Belly of a flooded underwater drone. Millimetres: x port, y aft, z up from the joint with the upper shell.
- Pressure hull: M3 feet at x ±27, y −103 and 73, z −55.
- Upper shell: joined at (±113, −109), (±103, −10), (±64, 104), (0, 171), where its 6.4 mm bosses reach 1 mm below the joint.
- Nose cap: lugs at (±24, −141, −41), (±62, −129, −24), (±48, −128, −1.5).
- Duct brackets: undersides at z −20.4 (x ±79, y −70 and −52) and z −13.4 (x ±30, y 146 and 160). Their 4 mm leads pass inside, already fixed at both ends.
- Barrels of those ducts: 75 across at the widest, 40 long, upper ends centred at (±114, −61, 25), leaning 30° inboard, and (±100, 153, −12), leaning 30° outboard.
- Middle ducts: carried by the upper shell. Their 4 mm leads cross the rim at y 26.5 and need a way down to z −5 to port and −17.5 to starboard.
- Lamps: 27 mm grooves, 19 and 24.5 behind (±92.5, −131.5, 0), beams 10° outward.
- Keel weight 82 x 32 x 6, sole at z −76, centred at y −3, removed from below. Its two M3 screws, at y −28 and 22, hold in inserts 4 mm across.
- Tail sockets: 8 mm square necks at (±13, 183.5, 0).
- Trim discs: 16 mm across, stacked on seats at (±47.5, −142, −28) and (0, 129, −24.5), each stack held by a 2.9 mm tapping screw from above.
- Foam float: bedded on the stern's floor from y 62 to 158, where it reaches in between the rear brackets' posts.

Any duct may take a 100 N knock. Fresh and sea water; 4,000 a year.

Many seats at different heights, all reached from above or below, suit one moulding parted at the rim. At 4,000 a year it pays for its tool. PC-ABS is tough enough for knocks, and the general wall is 2.4 mm.

Screws come up through wells in the belly, so each head sits close under the face it clamps. The brackets stand on posts. Ribs 1.8 mm thick join the four rear posts across the tail, and two more under each front bracket carry it out toward the duct. The belly grows to 4 mm round the front lead slots and behind the rear notches, where a knock would otherwise find thin wall.

The lead slots open into the duct cut-outs, so a lead is laid in sideways. Six slots of 18 x 4 mm drain the belly, and four holes drain the bays of the tail ribs. The sprue enters in the keel weight's seat. Drilling it out to 5.5 mm leaves a hole that lets air out of that pocket.

CAD program (CadQuery, mm):

```python
"""Lower shell."""

import cadquery as cq
from math import comb, cos, radians, sin, tan

MID = 76  # the parting above the floor
WALL = 2.4
DRAFT = 1
BODY = [(-192, 0, 0, 0), (-192, 78, 18, 40), (-140, 111, 60, 63), (-60, 100, 63, 90), (30, 82, 46, 95), (120, 83, 36, 70), (183, 92, 15, 27), (183, 0, 0, 0)]
SHOULDERS = [(-175, 0, 0, 0), (-175, 127, 33, 33), (-120, 141, 38, 38), (-60, 141, 53, 53), (0, 135, 47, 47), (37, 124, 6, 6), (37, 0, 0, 0)]
SEAM = [(57, -143.5), (74, -133), (90, -126.5), (135, -120)]  # the nose cap's edge in plan, outward from its kink beside the lamp
SEAM_Y = -154
DRAINS, DRAIN_L, DRAIN_W = [(0, -58), (0, 52), *((s * x, y) for x, y in ((22, -17), (22, 11)) for s in (1, -1))], 18, 4  # in the keel and beside its weight
TAIL_DRAINS = [(22.5, 153), (12, 164.5)]  # holes as wide as those slots, in the two bays of the tail's frame
LAMP_X = 92.5
LAMP_Y = -131.5
LAMP_TOE = 10
PORT_X, PORT_Y, PORT_R, PORT_NECK = 13, 183.5, 9, 8  # the two sockets in the tail
SHELL_SCREWS = [(113, -109), (-113, -109), (103, -10), (-103, -10), (64, 104), (-64, 104), (0, 171)]
BOSS_D, BOSS_SPIGOT, SPIGOT_PLAY, PILOT, PILOT_DEPTH = 6.4, 1, 0.3, 2.3, 9.4  # for 2.9 screws
SMALL_CLEAR = 2.4
WELL_D, WELL_WALL, WELL_FLOOR, SMALL_WELL_D, SMALL_WELL_FLOOR = 6.4, 1.8, 2.2, 5, 1.9
NOSE_LUGS = [(24, -141, -41), (62, -129, -24)]  # x, y of the screw, underside
STAYS = [(48, -128), (-48, -128)]
STAY_T = 3
LIP_T = 1.5
LIP_PLAY = 0.15
RIM_LIP_H = 1.6
RIM_LIPS = [(SHOULDERS, -22, 8), (BODY, 64, 124)]  # guide curve, from and to along y
TONGUE_T = 4.5  # for a knock of 100 N on the duct
FRONT_TONGUE = dict(top=-15.9, root=15, root_x=110, screws=[(79, -70), (79, -52)], edge=4.5)  # root: half its width at the duct
REAR_TONGUE = dict(top=-8.9, root=14.5, root_x=64, screws=[(30, 146), (30, 160)], fork=39, edge=6.7)  # forked for the screwdriver
LEAD_SLOT = (1, 11)
LEAD_NOTCHES = {1: -5, -1: -17.5}
REST_Y, REST_T, REST_END = 12.5, 1.8, 98  # ribs under the front tongues
TIE_T = 1.8
TIE_TOP = REAR_TONGUE["top"] - TONGUE_T - 0.1
TIE_END = 175
DOUBLER_T, DOUBLERS = 4, [((70, 110), (-83, -39), -10), ((30, 60), (160, 178), -5)]  # x, y, top: the belly is that thick round the front leads' slots and behind the rear tongues' notches
SADDLES, SADDLE_W, SADDLE_T = (-19, -24.5), 32, 1.8  # along the lamp
CANT = 30
FRONT_AT, MIDDLE_AT, REAR_AT = (114, -61, 25), (111.5, 64, 29.5), (100, 153, -12)
DUCT_R = 37.5
DUCT_BELLY = -29
DUCT_ARC = 118
DUCT_GAP = 0.3
LEAD_D = 4
LEAD_Z = -37.5
LAMP_D = 31
LAMP_GROOVE_D = 27
HULL_Z = -14
HULL_FRONT = -92
HULL_REAR = 62
FOOT_X = 27
FOOT_AT = 11
FOOT_DROP = 41
KEEL_Y = -3
KEEL_L = 82
KEEL_W = 32
KEEL_T = 6
KEEL_PITCH = 50
KEEL_PLAY = 0.3
INSERT_D = 4
INSERT_HOLE_L = 5.3
INSERT_BOSS_H = 7
SPRUE_HOLE = 5.5  # the sprue is drilled out, and the hole lets the air out of the seat
BOW_TRIM, STERN_TRIM = dict(x=47.5, y=-142, seat=-28, discs=6, screw=19), dict(x=0, y=129, seat=-24.5, discs=2, screw=9.5)
SIDES = (1, -1)


def canted(at, s, lean):
    """A thruster whose outlet leans outboard by that angle; its x points inboard."""
    a = radians(lean)
    return cq.Location(cq.Plane((s * at[0], *at[1:]), (-s * cos(a), 0, sin(a)), (s * sin(a), 0, cos(a))))


def front(s):
    return canted(FRONT_AT, s, -CANT)


def rear(s):
    return canted(REAR_AT, s, CANT)


def lamp(s):
    """Its x points inboard."""
    a = radians(LAMP_TOE)
    return cq.Location(cq.Plane((s * LAMP_X, LAMP_Y, 0), (-s * cos(a), -sin(a), 0), (s * sin(a), -cos(a), 0)))


FEET = [(s * FOOT_X, y) for y in (HULL_FRONT - FOOT_AT, HULL_REAR + FOOT_AT) for s in SIDES]
KEEL_SEAT = KEEL_T - MID
KEEL_SCREWS = [KEEL_Y + s * KEEL_PITCH / 2 for s in SIDES]
BOW_POSTS, STERN_POST = [(s * BOW_TRIM["x"], BOW_TRIM["y"], BOW_TRIM["seat"]) for s in SIDES], (STERN_TRIM["x"], STERN_TRIM["y"], STERN_TRIM["seat"])


def group(shapes):
    """Shapes that are joined or cut in one go."""
    return cq.Workplane("XY").newObject(shapes)


def bezier(poles, t):
    n = len(poles) - 1
    return [sum(comb(n, i) * t**i * (1 - t) ** (n - i) * p[k] for i, p in enumerate(poles)) for k in range(len(poles[0]))]


def peg(d, z0, z1, x=0, y=0, draft=0):
    """An upright round feature, d across at z0, that widens toward z1 by the draft."""
    base, up, h = cq.Vector(x, y, z0), cq.Vector(0, 0, z1 - z0), abs(z1 - z0)
    if draft:
        return cq.Solid.makeCone(d / 2, d / 2 + h * tan(radians(draft)), h, base, up)
    return cq.Solid.makeCylinder(d / 2, h, base, up)


def pilot(d, mouth, end, x=0, y=0):
    """A cored hole for a tapping screw, d across at its middle."""
    return peg(d - abs(end - mouth) * tan(radians(0.6)), end, mouth, x, y, 0.6)


def block(xs, ys, zs):
    return cq.Solid.makeBox(*(abs(b - a) for a, b in (xs, ys, zs)), cq.Vector(min(xs), min(ys), min(zs)))


def rib(xs, ys, z0, z1, draft=0.6):
    """An upright wall of that plan at z0, that thickens toward z1 by the draft."""
    g = abs(z1 - z0) * tan(radians(draft))
    plans = [[(min(xs) - e, min(ys) - e, z), (max(xs) + e, min(ys) - e, z), (max(xs) + e, max(ys) + e, z), (min(xs) - e, max(ys) + e, z)] for e, z in ((0, z0), (g, z1))]
    return cq.Solid.makeLoft([cq.Wire.makePolygon([cq.Vector(*p) for p in plan], close=True) for plan in plans], True)


def inset_poles(poles, inset):
    return [(y + inset * ((i < 2) - (i > len(poles) - 3)), *(v and v - inset for v in sizes)) for i, (y, *sizes) in enumerate(poles)]


def teardrop(poles, inset):
    """A loft of half elliptic sections along the guide curves, below the parting and inset below the skin."""
    poles = inset_poles(poles, inset)
    sections = []
    for k in range(25):
        y, w, _, bottom = bezier(poles, 0.012 + 0.976 * (0.6 * k / 24 + 0.4 * sin(radians(90 * k / 24)) ** 2))
        chord = cq.Edge.makeLine(cq.Vector(-w, y, 0), cq.Vector(w, y, 0))
        belly = cq.Edge.makeEllipse(w, bottom, pnt=cq.Vector(0, y, 0), dir=cq.Vector(0, -1, 0), angle1=180, angle2=360, xdir=cq.Vector(1, 0, 0))
        sections.append(cq.Wire.assembleEdges([chord, belly]))
    return cq.Solid.makeLoft(sections)


def barrel_curve(gap, low, high):
    """Bezier poles of the ducts' outside, a parabola."""
    a, b = low - DUCT_BELLY, high - DUCT_BELLY
    return [(DUCT_R + gap - fall / (2 * DUCT_ARC), z) for fall, z in ((a * a, low), (a * b, (low + high) / 2), (b * b, high))]


def barrel(gap, low, high):
    """The room that a duct takes, with its seam outboard."""
    rings = [bezier(barrel_curve(gap, low, high), k / 4) for k in range(5)]
    room = cq.Solid.makeLoft([cq.Wire.makeCircle(r, cq.Vector(0, 0, z), cq.Vector(0, 0, 1)) for r, z in rings])
    return room.moved(cq.Location((0, 0, 0), (0, 0, 1), 180))


def front_openings():
    return [barrel(DUCT_GAP, -60, DUCT_GAP).moved(front(s)) for s in SIDES]


def port_drums(inset):
    lying = cq.Location((0, 0, 0), (1, 0, 0), -90)
    drums = [peg(2 * (PORT_R - inset), PORT_Y - inset, PORT_Y - 24, s * PORT_X, draft=DRAFT).moved(lying) for s in SIDES]
    return [drum.intersect(block((-40, 40), (140, 200), (0, -20))) for drum in drums]


def lower_skin(inset):
    """The belly, with the dishes for the rear ducts."""
    return (
        cq.Workplane(obj=teardrop(BODY, inset))
        .union(group([teardrop(SHOULDERS, inset)]))
        .union(group(port_drums(inset)))
        .cut(group([barrel(DUCT_GAP + inset, -75, 14).moved(rear(s)) for s in SIDES]))
    )


def before_seam():
    """All that lies ahead of the nose cap's seam."""
    left = [(-x, y) for x, y in reversed(SEAM)]
    return (
        cq.Workplane("XY")
        .moveTo(*SEAM[0])
        .spline(SEAM[1:], includeCurrent=True)
        .lineTo(200, SEAM[-1][1])
        .lineTo(200, -260)
        .lineTo(-200, -260)
        .lineTo(-200, SEAM[-1][1])
        .lineTo(*left[0])
        .spline(left[1:], includeCurrent=True)
        .threePointArc((0, SEAM_Y), SEAM[0])
        .close()
        .extrude(120, both=True)
    )


def wells():
    """Screw wells in the belly: x, y, the face that they carry, bore, floor, and the screw's hole."""
    return ([(x, y, -BOSS_SPIGOT, WELL_D, WELL_FLOOR, 3.2) for x, y in SHELL_SCREWS] + [(x, y, -STAY_T / 2, WELL_D, WELL_FLOOR, 3.2) for x, y in STAYS]
            + [(x, y, HULL_Z - FOOT_DROP, WELL_D, WELL_FLOOR, 3.4) for x, y in FEET] + [(s * x, y, z, SMALL_WELL_D, SMALL_WELL_FLOOR, SMALL_CLEAR) for x, y, z in NOSE_LUGS for s in SIDES])


def well_bores():
    return [peg(d, top - floor, -80, x, y, 0.6) for x, y, top, d, floor, _ in wells()]


def saddles():
    """Ribs that clasp the lamps in their grooves."""
    ribs = []
    for s in SIDES:
        for z in SADDLES:
            seat = lamp(s) * cq.Location((0, 0, z))
            wall = rib((-SADDLE_W / 2, SADDLE_W / 2), (0.2 - SADDLE_T / 2, SADDLE_T / 2 - 0.2), 0, -40, 0.6)
            wall = wall.moved(cq.Location(seat.toTuple()[0], (0, 0, 1), s * LAMP_TOE))
            rounds = [peg(LAMP_GROOVE_D + 0.1, -3, 3), peg(LAMP_D + 1, 0.9, 3), peg(LAMP_D + 1, -0.9, -3)]
            ribs.append(wall.cut(*(r.moved(seat) for r in rounds)))
    return ribs


def socket_notches():
    return [rib((s * PORT_X - PORT_NECK / 2 - 0.1, s * PORT_X + PORT_NECK / 2 + 0.1), (PORT_Y - 4, PORT_Y + 3), -(PORT_NECK / 2 + 0.1), 1, 0.6) for s in SIDES]


def lower_notches():
    """Ways through the rim for the sockets, the middle thrusters' leads and the rear ducts' tongues."""
    y, d, w = MIDDLE_AT[1] + LEAD_Z, LEAD_D / 2 + 0.5, REAR_TONGUE["root"] + 0.2
    return (socket_notches() + [rib((s * 78, s * 95), (y - d, y + d + 1), floor, 1) for s, floor in LEAD_NOTCHES.items()]
            + [rib((s * 24, s * 80), (REAR_AT[1] - w, REAR_AT[1] + w), REAR_TONGUE["top"] - TONGUE_T - 0.05, 1) for s in SIDES])


def lead_slots():
    """Ways through the belly for the canted thrusters' leads. They are open to the ducts' cut-outs, so that a lead is laid in with both its ends fast."""
    return [rib((s * x0, s * x1), (at[1] - s * LEAD_SLOT[0], at[1] - s * LEAD_SLOT[1]), top, -45) for at, x0, x1, top in ((FRONT_AT, 84, 104, -18), (REAR_AT, 38, 60, -13)) for s in SIDES]


def keel_seat(grow=0):
    """The pocket in the belly for the keel weight."""
    length, width, h = KEEL_L + 2 * (KEEL_PLAY + grow), KEEL_W + 2 * (KEEL_PLAY + grow), KEEL_T + grow + 2
    g = h * tan(radians(3))
    return (
        cq.Workplane("XY", origin=(0, KEEL_Y, KEEL_SEAT + grow))
        .slot2D(length, width, 90)
        .workplane(offset=-h)
        .slot2D(length + 2 * g, width + 2 * g, 90)
        .loft(ruled=True)
        .val()
    )


def insert_holes():
    return [peg(INSERT_D, KEEL_SEAT + INSERT_HOLE_L, KEEL_SEAT - 1, 0, y) for y in KEEL_SCREWS]


def tongue_rests():
    """Ribs from the screw posts outward, that carry each front duct's tongue close to the barrel."""
    x, seat = FRONT_TONGUE["screws"][0][0], FRONT_TONGUE["top"] - TONGUE_T
    return [rib((s * x, s * REST_END), (y - REST_T / 2, y + REST_T / 2), seat, -45) for s in SIDES for y in (FRONT_AT[1] - REST_Y, FRONT_AT[1] + REST_Y)]


def cross_ties():
    """Two ribs across the tail, from the posts of one rear duct to those of the other."""
    return [rib((-x, x), (y - TIE_T / 2, y + TIE_T / 2), TIE_TOP, -45) for x, y in REAR_TONGUE["screws"]]


def tail_frame():
    """Those ribs, and one through each pair of posts into the tail."""
    x, y = REAR_TONGUE["screws"][0]
    return cross_ties() + [rib((s * x - TIE_T / 2, s * x + TIE_T / 2), (y, TIE_END), TIE_TOP, -45) for s in SIDES]


def doublers():
    """Patches of thicker wall beside the canted ducts."""
    inside = [teardrop(poles, DOUBLER_T) for poles in (BODY, SHOULDERS)]
    patches = [rib(xs, ys, top, -50).cut(*inside) for xs, ys, top in DOUBLERS]
    return patches + [patch.mirror("YZ") for patch in patches]


def rim_lips(*levels):
    """Strips along the inside of the rim. Each level is a height, and how far the strip's two faces lie inside the wall."""
    strips = []
    for poles, *ends in RIM_LIPS:
        plan = [row for row in (bezier(inset_poles(poles, WALL), k / 200) for k in range(201)) if ends[0] < row[0] < ends[1]]
        for s in SIDES:
            rim = cq.Edge.makeSpline([cq.Vector(s * w, y, 0) for y, w, *_ in plan[::4]])
            wires = []
            for z, *insides in levels:
                outer, inner = (
                    cq.Edge.makeSpline([rim.positionAt(k / 6) + cq.Vector(0, 0, s * n).cross(rim.tangentAt(k / 6)) + cq.Vector(0, 0, z) for k in range(7)])
                    for n in insides
                )
                wires.append(cq.Wire.assembleEdges([
                    outer,
                    cq.Edge.makeLine(outer.endPoint(), inner.endPoint()),
                    inner,
                    cq.Edge.makeLine(inner.startPoint(), outer.startPoint()),
                ]))
            strips.append(cq.Solid.makeLoft(wires, True))
    return strips


def lower_moulding():
    posts = [(s * x, y, tongue["top"] - TONGUE_T) for tongue in (FRONT_TONGUE, REAR_TONGUE) for x, y in tongue["screws"] for s in SIDES] + [*BOW_POSTS, STERN_POST]
    room = lower_skin(WALL).val().cut(
        keel_seat(WALL), *(peg(2 * INSERT_D, KEEL_SEAT + INSERT_BOSS_H, KEEL_SEAT, 0, y, DRAFT) for y in KEEL_SCREWS),
        *(peg(d + 2 * WELL_WALL, 0 if top == -BOSS_SPIGOT else top, -80, x, y, 0.6) for x, y, top, d, *_ in wells()),
        *(peg(BOSS_D, z, -80, x, y, 0.6) for x, y, z in posts), *tongue_rests(), *tail_frame(), *doublers(), *saddles(), *rim_lips((0, -4, LIP_PLAY + LIP_T), (-30, -4, LIP_PLAY + LIP_T + 0.4)))
    drains = cq.Workplane("XY", origin=(0, 0, -20)).pushPoints(DRAINS).slot2D(DRAIN_L, DRAIN_W, 90).extrude(-60)
    return (
        lower_skin(0)
        .cut(group([room]))
        .union(group(rim_lips((0, LIP_PLAY, LIP_PLAY + LIP_T), (RIM_LIP_H, LIP_PLAY + 0.5, LIP_PLAY + LIP_T - 0.05))))
        .cut(group([*front_openings(), before_seam().val(), *lower_notches(), *lead_slots()]))
        .cut(group([*well_bores(), keel_seat(), *insert_holes()]))
        .cut(group([peg(hole, top + 2, top - 4, x, y) for x, y, top, *_, hole in wells()]))
        .cut(group([peg(BOSS_D + 2 * SPIGOT_PLAY, -BOSS_SPIGOT, 1, x, y, 25) for x, y in SHELL_SCREWS]))
        .cut(group([pilot(PILOT, z, z - PILOT_DEPTH, x, y) for x, y, z in posts]))
        .cut(drains)
        .cut(group([peg(DRAIN_W, TIE_TOP, -45, s * x, y, 0.6) for x, y in TAIL_DRAINS for s in SIDES]))
    )


result = lower_moulding().cut(group([peg(SPRUE_HOLE, KEEL_SEAT - 1, KEEL_SEAT + WALL + 1, 0, KEEL_Y)]))
```
